Five hundred robots a year each need one of these to clamp two bearing inner rings against a shoulder on a small gear shaft that turns at up to 5,100 rpm in grease. From the outer bearing's face, the shaft has an M12 × 1 thread from 1.7 to 9 mm and is 10.4 mm thick beyond it; the inner ring is 19.2 mm across, the fixed outer ring starts at 19.6 mm, and a fixed circlip with a 24 mm opening surrounds the first 1.2 mm. It can only be tightened along the axis, from inside a 28 mm bore, and a reducer's hub starts at 20 mm.

A socket would pass the 28 mm bore and could stop short of the circlip, but a hexagon suits the bearing badly. At 17 mm across flats its corners reach 19.6 mm, where the fixed outer ring starts; at 16 mm its flats barely overlap the inner ring, whose bore is 15 mm. So the nut is round and is driven from its end. A slot 4 mm wide and 1.5 mm deep runs across the outer face. A tubular key that passes over the shaft fits it.

The outside is 19 mm. It presses on almost the full face of the inner ring, yet stays off the fixed outer ring and 2.5 mm inside the circlip. At 8 mm long, it engages 6.3 mm of the shaft's thread and leaves 12 mm to the reducer.

C45 is strong enough unhardened, since the gear's thrust is only tens of newtons and the clamping force comes from a hand key. It is turned and tapped in one set-up, which keeps the clamping face square to the thread. The slot is then milled and the nut blackened. It has no lock of its own, so it needs thread locker.

The model, in CadQuery:

```python
"""Bearing nut."""

import cadquery as cq

NUT_L = 8
NUT_THREAD = 12

result = (
    cq.Workplane("XY")
    .circle(19 / 2)
    .circle(NUT_THREAD / 2)
    .extrude(NUT_L)
    .edges("%CIRCLE")
    .chamfer(0.2)
)

# key slot
key_slot = (
    cq.Workplane("XY", origin=(0, 0, NUT_L - 1.5))
    .rect(24, 4)
    .extrude(1.5)
)
result = result.cut(key_slot)
```
